We need a hollow corner piece that turns with a robot's elbow joint and carries the forearm.

Take the elbow axis as z, with z = 0 at the joint's seat. The joint's steel foot, Ø71.995, stands on that plane and flares out at z = 10. It has twelve radial M4 threads at z = 4.4, a Ø3.03 hole on Ø58 midway between two of them, 15° from x toward y, for a Ø3 dowel that is pressed into the corner piece, and a Ø36 hub reaching to z = −4.5. A Ø90 housing turns 0.5 mm above the plane and slides on over Ø84.2.

The forearm starts at x = 57, centred on z = −54, and runs along x. Its end is Ø79.6 with a Ø38 bore, four M5 screws on Ø50 (above, below and at both sides) that reach 9 mm out of it, and a Ø3 dowel on Ø64, 67.5° from −z toward −y.

A 4.4 mm cable runs through and is gripped by a Ø30 bush at the forearm end. The joint peaks at 105 N m. People work beside it, in dust and spray. Yearly need: 1,000.

A bent tube cannot change from Ø90 to Ø79.6 within 57 mm, and a welded corner would leave edges beside people. I cast the bend in A356 round a sand core, mill both ends and paint it. Oval sections fan round the inside corner, so the skin is smooth from seam to seam.

The wall is 4 mm. At the forearm end, the smallest section, the modulus is about 17,000 mm³, so 105 N m gives 6 MPa.

The joint end is an 8 mm flange with a cored opening that clears the Ø36 hub. A twelve-sided collar stands on it, 78 mm across flats and 9.5 mm high, bored Ø72 H6. Its wall is 3 mm at the flats, thin enough for the radial screws to draw it onto the steel foot.

The forearm end has a 10 mm wall for the M5 threads, a Ø37.96 spigot 3 mm high for centring, and a Ø30 hole for the cable bush.

CAD program (build123d, mm):

```python
"""Elbow."""

import math
from dataclasses import dataclass
from functools import cache
from build123d import *

FOREARM = 240
LEAD = 0.4  # lead-in chamfer
PLAY = 0.04
DOWEL_D = 3
DOWEL_SLIP = 3.03
DOWEL_OUT = 3.5
DOWEL_DEEP = 5
NECK_STEP = 0.2
MARK_D, MARK_DEEP, MARK_LONG = 1.5, 0.5, 3  # zero marks
CORE_R = 1.6
STOCK = 1.5
SOCKET_T = 8
SPIGOT_T, SPIGOT_H, SPIGOT_WALL = 10, 3, 4  # end wall of a tube
LEDGE_T = 5
LEDGE_SKIN = 1
LINK_SCREW = 5
ACCESS_TURN = 45
COLLAR_BORE = 72
COLLAR_AF = 78
COLLAR_H = 9.5
COLLAR_HOLE = 4.3
COLLAR_SCREW_Z = 4.4
ELBOW_REACH, ELBOW_FULL, ELBOW_WALL = 57, 3.2, 4
QUARTERS = range(45, 360, 90)
CAP_SCREW_IN = 4
FLANGE_GAP = 0.3
BRIM_TOP = 7
RUN_GAP = 0.5
SEAM_GROOVE_DEEP = 1.5
SLEEVE_STEP = 0.1
SLEEVE_T = 0.9
CAM_IN = 0.5
CAM_BITE = 3
SEAL_W = 4
BEARING_W = 4
TUBE_SEAL_W = 3
PLATE_RIM = 4.5
PLATE_WEB = 6
CARRIER_FLANGE = 12.5
CARRIER_BACK = 5.5
WINDING = 3.5
TRACK_STEP = 5.5
READER = 5
READER_H = 5
READ_GAP = 0.5
HOOD_PILOT = 1.5
HOOD_WEB = 2
HOOD_BOSS = 1.5
BOARD_T = 1.6


@dataclass(eq=False)
class Size:
    """One joint size. Heights run along the axis from the output face toward the cap; the neck points along +x."""

    name: str
    d: float  # housing
    length: float
    neck_z: float
    neck_x: float
    pilot: float
    link_circle: float
    screws: int
    circle: float
    ledge_turn: float
    carrier_turn: float
    stack_dowel_angle: float
    ratio: int
    seam_groove: float
    main_bearing: tuple  # from and to
    race: float
    gear_top: float
    cup: float
    spline_d: float
    spline_t: float
    spline_circle: float
    spline_screws: int
    spline_o_ring: float
    tube: float
    nose: float
    seal_d: float
    cam_bore: float  # the reducer's maker allows 23 in size 20 and 17 in size 14
    cam_h: float
    front: tuple  # bearings: name, bore, outside
    rear: tuple
    top: tuple
    hub: float
    stator_d: float
    stator_long: float
    rotor_d: float
    carrier_d: float
    carrier_pilot: float
    brake_d: float
    brake_h: float
    brake_circle: float
    board_circle: float

    def __post_init__(s):
        s.r = s.d / 2
        s.neck_r = s.r - NECK_STEP
        s.bore, s.ledge_bore = s.d - 6, s.carrier_d + 1
        s.rim, s.sleeve_bore = s.bore - 2 * FLANGE_GAP, s.bore + 2 * SLEEVE_STEP
        s.groove_d, s.sleeve_d, s.sleeve_z = s.rim - 2 * SEAM_GROOVE_DEEP, s.sleeve_bore + 2 * SLEEVE_T, s.seam_groove - 0.5
        step = 360 / s.screws
        s.output_angles = [k * step for k in range(s.screws)]
        s.spline_angles = [k * 360 / s.spline_screws for k in range(s.spline_screws)]
        s.ledge_angles, s.carrier_angles = [s.ledge_turn + a for a in s.output_angles], [s.carrier_turn + a for a in range(0, 360, 90)]
        s.dowel_angle = step / 2
        s.seat_d = s.link_circle + 2 * LINK_SCREW
        s.cap_circle = s.d - 2 * CAP_SCREW_IN
        s.tube_bore, s.tube_seat, s.ring_seat, s.shaft_bore = s.top[1] - 2, s.tube - 2, s.tube - 1, s.tube + 1
        s.cam_circle, s.hub_flats, s.shaft_tip = (s.nose + s.cam_bore) / 2, s.hub - 1, s.shaft_bore + 2
        s.cam_top = s.gear_top - CAM_IN
        s.cam_z, s.cam_screw = s.cam_top - s.cam_h, s.cam_h + CAM_BITE
        s.shaft_foot = s.cam_z + TUBE_SEAL_W
        s.lead_r, s.coil_room = s.brake_d / 2 + 2, s.board_circle - 3
        s.hood_bore, s.hood_circle, s.hood_boss = s.brake_d + 2, s.carrier_d - 6, s.top[2] + 2 * HOOD_BOSS
        s.board_d, s.board_bore = s.carrier_d - 1, s.top[1] + 1
        s.output_track = (s.hood_boss + READER) / 2 + 1
        s.motor_track = s.output_track + TRACK_STEP
        s.spline_z, s.plate_top, s.front_z = s.gear_top - s.spline_t, s.gear_top + PLATE_RIM, s.gear_top + SEAL_W + 1
        s.ledge = s.plate_top + CARRIER_FLANGE
        s.ledge_top = s.ledge + LEDGE_T + LEDGE_SKIN
        s.stator_z = s.gear_top + PLATE_WEB + 1
        s.stack = (s.stator_z + WINDING, s.stator_z + s.stator_long - WINDING)
        s.rear_z = s.stator_z + s.stator_long + 1
        s.back = s.rear_z + CARRIER_BACK
        s.hood_z, s.hub_z, s.brake_top = s.back - HOOD_PILOT, s.back + 0.5, s.back + s.brake_h
        s.tip_z, s.shaft_end = s.brake_top - 1.5, s.brake_top + 2.5
        s.tube_step, s.track_top = s.brake_top + 3, s.brake_top + 6
        s.top_z = s.track_top + RUN_GAP
        s.web_top, s.tube_end = s.top_z + HOOD_WEB, s.top_z + BEARING_W
        s.board_z = s.track_top + READ_GAP + READER_H
        s.board_top = s.board_z + BOARD_T
        s.bracket_x = s.board_circle / 2 * math.cos(math.radians(QUARTERS[0]))
        s.neck = Location(Plane((s.neck_x, 0, s.neck_z), x_dir=(0, 0, 1), z_dir=(1, 0, 0)))


LARGE = Size("Large", d=90, length=112.5, neck_z=60, neck_x=54, pilot=44, link_circle=58, screws=12, circle=76, ledge_turn=0, carrier_turn=45, stack_dowel_angle=165,
             ratio=120, seam_groove=11, main_bearing=(13, 21), race=66, gear_top=35, cup=50, spline_d=70, spline_t=7.5, spline_circle=62, spline_screws=16, spline_o_ring=54,
             tube=15, nose=30, seal_d=37, cam_bore=21, cam_h=13, front=("6705", 25, 32), rear=("6704", 20, 27), top=("6701", 12, 18), hub=19.5,
             stator_d=64, stator_long=22, rotor_d=38, carrier_d=69, carrier_pilot=70, brake_d=50, brake_h=13, brake_circle=43, board_circle=62)
SMALL = Size("Small", d=80, length=99.5, neck_z=54, neck_x=48, pilot=38, link_circle=50, screws=8, circle=64, ledge_turn=32.5, carrier_turn=16, stack_dowel_angle=151,
             ratio=100, seam_groove=1.2, main_bearing=(BRIM_TOP, 18), race=53, gear_top=27.5, cup=35, spline_d=50, spline_t=6, spline_circle=44, spline_screws=8, spline_o_ring=37,
             tube=12, nose=25, seal_d=32, cam_bore=16, cam_h=9, front=("6704", 20, 27), rear=("6703", 17, 23), top=("6700", 10, 15), hub=16.5,
             stator_d=50, stator_long=16, rotor_d=30, carrier_d=57, carrier_pilot=55, brake_d=40, brake_h=11, brake_circle=33, board_circle=50)
FOREARM_TUBE = FOREARM - ELBOW_REACH - SMALL.neck_x
FOREARM_END = Pos(0, 0, FOREARM_TUBE) * Rot(0, 0, ACCESS_TURN)
WRIST_FROM_ELBOW = Pos(FOREARM, 0, 0) * Rot(0, 180, 0)
ELBOW_END = WRIST_FROM_ELBOW * SMALL.neck * FOREARM_END
HERE = Location()
STANDING = (Align.CENTER, Align.CENTER, Align.MIN)
CUT = Mode.SUBTRACT


def polar(r, angle):
    return r * math.cos(math.radians(angle)), r * math.sin(math.radians(angle))


def around(circle, angles, z=0, on=HERE):
    """Places on a circle of that diameter."""
    return [on * Pos(*polar(circle / 2, a), z) for a in angles]


def radial(r, angle, z):
    """A place on a side wall, with z pointing outward and x along the wall's axis."""
    return Location(Plane((*polar(r, angle), z), x_dir=(0, 0, 1), z_dir=(*polar(1, angle), 0)))


def chamfered(profile):
    """Corners (diameter, z) or (diameter, z, chamfer) as plain (radius, z) points."""
    corners, points = [Vector(p[0] / 2, p[1]) for p in profile], []
    for k, (p, c) in enumerate(zip(profile, corners)):
        beside = corners[k - 1], corners[(k + 1) % len(corners)]
        points += [c + (n - c).normalized() * p[2] for n in beside] if len(p) > 2 else [c]
    return [(p.X, p.Y) for p in points]


def turned(profile, mode=Mode.ADD, on=HERE):
    """Revolves a closed profile about z."""
    with BuildSketch(Plane(on * Plane.XZ.location)) as section:
        Polygon(*chamfered(profile), align=None)
    revolve(section.sketch, on.z_axis, mode=mode)


def ring(inside, outside, z0, z1, mode=Mode.ADD, on=HERE):
    turned([(inside, z0), (outside, z0), (outside, z1), (inside, z1)], mode, on)


def holes(places, d, depth):
    """Plain holes from each place along its z; a negative depth goes down."""
    with Locations(*[p * Pos(0, 0, min(depth, 0)) for p in places]):
        Cylinder(d / 2, abs(depth), align=STANDING, mode=CUT)


def face_off(on, r, way, marks=()):
    """Machines a shell's end: all beyond the face goes (way: that side of z), the edge is broken and zero marks are cut."""
    turned([(0, 0), (2 * (r - LEAD), 0), (2 * (r + 1), -way * (1 + LEAD)), (2 * (r + 1), way * 12), (0, way * 12)], CUT, on)
    if marks:
        holes(around(2 * (r - MARK_DEEP) + MARK_D, marks, 0, on), MARK_D, -way * MARK_LONG)


def collar_screws(d, on=HERE):
    """Where a large joint's radial output screws cross that diameter; z points outward."""
    return [on * radial(d / 2, a, COLLAR_SCREW_Z) for a in LARGE.output_angles]


def output_dowel(s, z=0, on=HERE):
    return around(s.link_circle if s is LARGE else s.circle, [s.dowel_angle], z, on)


def output_collar(on):
    """It stands inside the next housing's mouth and centres the output flange, onto which the screws draw its thin wall."""
    with BuildSketch(Plane(on)) as flats:
        RegularPolygon(COLLAR_AF / 2, LARGE.screws, major_radius=False, rotation=LARGE.dowel_angle)
    extrude(flats.sketch, COLLAR_H)
    turned([(0, 0), (COLLAR_BORE, 0), (COLLAR_BORE, COLLAR_H - LEAD), (COLLAR_BORE + 2 * LEAD, COLLAR_H), (0, COLLAR_H)], CUT, on * Rot(0, 0, LARGE.dowel_angle))
    holes(collar_screws(COLLAR_AF, on), COLLAR_HOLE, COLLAR_BORE - COLLAR_AF)
    reamed(output_dowel(LARGE, 0, on), DOWEL_D, -DOWEL_DEEP)


def dowel_hole(s, on, d, depth):
    reamed(around(s.circle, [s.dowel_angle], 0, on), d, depth)


def reamed(places, d, depth):
    holes(places, d, depth)
    holes(places, round(d) - 0.2, depth + math.copysign(0.6, depth))


def link_spigot(s, on):
    """The forearm end, with the spigot that enters the forearm's bore."""
    d = 2 * s.neck_r
    turned([(0, -SPIGOT_H), (s.pilot - PLAY, -SPIGOT_H, LEAD), (s.pilot - PLAY, 0), (d - 2 * LEAD, 0), (d + 2, 1 + LEAD), (d + 2, -9), (0, -9)], CUT, on)
    dowel_hole(s, on, DOWEL_SLIP, DOWEL_OUT + 1)


@cache
def elbow_loft(wall):
    """Ovals that fan round the inside corner from the elbow joint's seam to the forearm seam, and run straight on past both."""
    def oval(inner, outer, half):
        deep = (inner - outer) / 2 - (inner - outer).normalized() * wall
        return [(inner + outer) / 2 + deep * x + Vector(0, (half - wall) * y, 0) for x, y in (polar(1, a) for a in range(0, 181, 10))]

    r0, r1, drop, runs = LARGE.r, SMALL.neck_r, SMALL.neck_z, (7, 14)
    ovals = [oval(Vector(r0, 0, z), Vector(-r0, 0, 2 * z), r0) for z in runs[::-1]]
    for k in range(13):
        c, n = (abs(v) for v in polar(1, 7.5 * k))
        full = (c ** ELBOW_FULL + n ** ELBOW_FULL) ** (-1 / ELBOW_FULL)
        inner = Vector(ELBOW_REACH - (ELBOW_REACH - r0) * c, 0, -(drop - r1) * n)
        outer = Vector(ELBOW_REACH - (ELBOW_REACH + r0) * full * c, 0, -(drop + r1) * full * n)
        ovals.append(oval(inner, outer, r1 + (r0 - r1) * c * c))
    ovals += [oval(Vector(ELBOW_REACH + x, 0, r1 - drop), Vector(ELBOW_REACH + 2 * x, 0, -r1 - drop), r1) for x in runs]
    sides = [Face.make_surface_from_array_of_points([[(p.X, side * p.Y, p.Z) for p in row] for row in ovals], tol=0.002, min_deg=3) for side in (1, -1)]
    rims = [e for side in sides for e in side.edges() if abs(e.center().Y) > 1]
    ends = [Face(Wire([e for e in rims if (e.center().Z > 0) == top])) for top in (True, False)]
    return Solid(Shell(sides + ends)).fix()


def elbow_body(wall, top, front):
    """The bend, cut square at z = top and x = front."""
    with BuildPart() as body:
        add(elbow_loft(wall))
        with Locations((front, 0, top)):
            Box(FOREARM, FOREARM, FOREARM, align=(Align.MAX, Align.CENTER, Align.MAX), mode=Mode.INTERSECT)
    return body.part


def elbow_room(more):
    """The elbow's cored hollow."""
    with BuildPart() as room:
        add(elbow_body(ELBOW_WALL, -SOCKET_T, ELBOW_REACH - SPIGOT_T))
        fillet(room.faces().filter_by(GeomType.PLANE).edges(), CORE_R)
        ring(0, LARGE.pilot - 2 * STOCK, -SOCKET_T - 1, more)
        ring(0, SMALL.pilot - 2 * SPIGOT_WALL, -more, SPIGOT_T + 1, on=ELBOW_END)
    return room.part


with BuildPart() as part:
    add(elbow_body(0, 1, ELBOW_REACH + SPIGOT_H + 1))
    add(elbow_room(5), mode=CUT)
    face_off(HERE, LARGE.r, 1, marks=(0, 180))
    output_collar(HERE)
    link_spigot(SMALL, ELBOW_END)
    holes(around(SMALL.link_circle, QUARTERS, 0, ELBOW_END), LINK_SCREW, SPIGOT_T + 1)

result = part.part
```
